Needed: one gear that serves at three successive places in the reduction of a solar toy.
- Turns on a fixed 1.2 mm steel pin. Heights are from the underside of its large wheel.
- Driven at 10 mm centres by a pinion of 8 teeth, module 0.5, 20 degrees, profile shift +0.3, 2.4 mm wide.
- Drives, at 10 mm centres, a wheel of 32 teeth with shift -0.3, 1.4 mm wide, whose underside lies 2.2 mm lower.
- Each stage reduces 4 to 1.
- Stop faces on the pin stand 1.65 mm above and 5.15 mm below.
- Fastest place 2,500 rpm, dry or lightly oiled. The motor gives only 0.02 mN m, so friction matters.
- A jab at the toy can put 4.5 N on a tooth at the slowest place.
- 90,000 a year.

Since the same piece must mesh with its own copies, it carries a 32-tooth wheel and an 8-tooth pinion cut to the neighbours' data. Acetal runs on steel with little friction and needs no bush. At 90,000 a year the gear is moulded whole.

The pinion's +0.3 shift thickens its few teeth, and the wheel's -0.3 keeps the centres at 10 mm. Backlash of 0.14 mm comes off the wheel's teeth, so the pinion's keep their full thickness. The jab's 4.5 N falls on the pinion. Its teeth are 0.7 mm thick at the root, and over the 1.4 mm in mesh that gives at worst about 45 MPa; acetal yields above 60.

A thin wheel on a short bore would wobble into the next one. The hub therefore runs 6.5 mm along the pin, nearly the full room between the stops. With 0.1 mm of play the rim tilts by about 0.14 mm, and neighbouring wheels are 0.8 mm apart. The pinion is 2.4 mm wide, so at least 1.3 mm of the next wheel's 1.4 stays in mesh at the worst end play.

CAD program (build123d, mm):

```python
"""Compound gear."""

import math
from functools import cache
from build123d import *

CORE_DRAFT = 0.6  # on the outside of the hub; the bore is straight
LEAD_IN = 0.3
MODULE, PINION_TEETH, WHEEL_TEETH, SHIFT = 0.5, 8, 32, 0.3
BACKLASH = 0.14  # comes off the wheel's teeth
PINION_TIP, WHEEL_TIP = 2.65, 8.4  # contact ratio 1.27, and 1.08 with centres 0.22 wide: all the play and 0.1 of moulding error
WHEEL_WIDTH = 1.4
PINION_WIDTH = 2.4
GEAR_HUB_D, GEAR_HUB_UP, GEAR_HUB_DOWN, GEAR_PLAY = 2.9, 1.5, 5, 0.1  # the hub reaches both ways from the wheel's underside
GEAR_PIN_D = 1.2


def polar(centre, radius, angle):
    return centre[0] + radius * math.cos(math.radians(angle)), centre[1] + radius * math.sin(math.radians(angle))


def level(z):
    return Plane.XY.offset(z)


def stud(places, d, start, end, taper=CORE_DRAFT, mode=Mode.ADD):
    """Round bosses or holes, d across at the height start and narrowing toward the height end."""
    height, upright = abs(end - start), (Align.CENTER, Align.CENTER, Align.MIN)
    with Locations(*(Location((*at, start), (0 if end > start else 180, 0, 0)) for at in places)):
        if taper:
            Cone(d / 2, d / 2 - height * math.tan(math.radians(taper)), height, align=upright, mode=mode)
        else:
            Cylinder(d / 2, height, align=upright, mode=mode)


def socket(places, d, start, end, cored_to=None):
    """Straight holes with a lead-in at their mouths; past its seat a hole may be cored on, with draft."""
    stud(places, d, start, end, 0, Mode.SUBTRACT)
    if cored_to is not None:
        stud(places, d, end, cored_to, CORE_DRAFT, Mode.SUBTRACT)
    stud(places, d + LEAD_IN, start, start + math.copysign(LEAD_IN + 0.1, end - start), 27, Mode.SUBTRACT)


def teeth(count, shift, tip, z, backlash=0):
    """An involute gear's outline at the height z, with a tooth on +X."""
    pitch, pressure = MODULE * count / 2, math.radians(20)
    base, root = pitch * math.cos(pressure), pitch - MODULE * (1.3 - shift)
    thickness = MODULE * (math.pi / 2 + 2 * shift * math.tan(pressure)) - backlash

    def flank(r, side):
        roll = math.acos(min(base / r, 1))
        half = thickness / (2 * pitch) + math.tan(pressure) - pressure - math.tan(roll) + roll
        return polar((0, 0), r, side * math.degrees(half))

    with BuildSketch() as tooth:
        with BuildLine():
            for side in (-1, 1):
                ThreePointArc(*(flank(r, side) for r in (base, (base + tip) / 2, tip)))
            Line(flank(tip, -1), flank(tip, 1))
            Polyline(flank(base, -1), flank(root - 0.2, -1), flank(root - 0.2, 1), flank(base, 1))
        make_face()
    with BuildSketch(level(z)) as sketch:
        Circle(root)
        with PolarLocations(0, count):
            add(tooth.sketch)
    return sketch.sketch


@cache
def make_compound_gear():
    with BuildPart() as part:
        extrude(teeth(WHEEL_TEETH, -SHIFT, WHEEL_TIP, 0, BACKLASH), WHEEL_WIDTH)
        extrude(teeth(PINION_TEETH, SHIFT, PINION_TIP, 0), -PINION_WIDTH)
        stud([(0, 0)], GEAR_HUB_D, WHEEL_WIDTH, GEAR_HUB_UP)
        stud([(0, 0)], GEAR_HUB_D, -PINION_WIDTH, -GEAR_HUB_DOWN)
        for mouth in (GEAR_HUB_UP, -GEAR_HUB_DOWN):
            socket([(0, 0)], GEAR_PIN_D + GEAR_PLAY, mouth, 0)
    return part.part


result = make_compound_gear()
```
